Heavy tool arms on a seabed trencher swing slowly, at 2° a second over up to 40°, on a fixed steel pin of 119.75 mm, and this is the bearing between pin and arm. It sits in a steel boss 200 mm across and at least 74 mm long, bored to suit, with 6 mm between the boss's end and the part beside it; in the short bosses a grease nipple enters 22 mm from one end, and the bearing may go in from either end. The load is 430 kN in ordinary steering with short peaks of 860 kN, plus up to 90 kN of end thrust, in sandy sea water; ten a year.

Slow swinging under high load, with grease and sand about, suits a plain bush. I turn it from cored phosphor bronze bar and grind the outside.

The bore is 120 mm and the body 65 mm long. That gives 430,000 / (120 x 65) = 55 MPa in ordinary work and 110 MPa at the peaks. The peaks are near what bronze bears, so they must stay rare and be proved in a load test.

The 10 mm wall leaves 30 mm of steel in the boss. The outside is 140.1 mm for a 140 mm bore, so the bush holds by its press fit. The bore closes by about 0.1 mm, and some 0.15 mm of play remains on the pin.

A flange 170 mm across and 5 mm thick takes the end thrust at about 8 MPa and leaves 1 mm to the part beside it. Two 6 mm grease holes, 22 and 52 mm from the flange, let one bush fit from either end.

CAD program (CadQuery, mm):

```python
"""Pivot bush."""

import cadquery as cq

MAIN_PIN = 120
BUSH_FLANGE, BUSH_WALL, BUSH_TIGHT, BUSH_L = 5, 10, 0.1, 65
PIVOT_BOSS_L, GREASE_AT = 74, 22
GREASE_D = 6


def flanged(bore, length):
    """Half section of a bronze bush, its flange under z = 0."""
    r, ri, rf = bore / 2 + BUSH_WALL + BUSH_TIGHT / 2, bore / 2, bore / 2 + 2.5 * BUSH_WALL
    return [(ri + 1, -BUSH_FLANGE), (rf, -BUSH_FLANGE), (rf, 0), (r, 0), (r, length - 1), (r - 1, length), (ri + 1, length), (ri, length - 1), (ri, 1 - BUSH_FLANGE)]


PIVOT_BUSH = flanged(MAIN_PIN, BUSH_L)

bush = cq.Workplane("XZ").polyline(PIVOT_BUSH).close().revolve(360, (0, 0), (0, 1))

# it is drilled for a nipple near either end of its boss
nipples = (
    cq.Workplane("YZ")
    .pushPoints([(0, GREASE_AT), (0, PIVOT_BOSS_L - GREASE_AT)])
    .circle(GREASE_D / 2)
    .extrude(MAIN_PIN)
)

result = bush.cut(nipples)
```
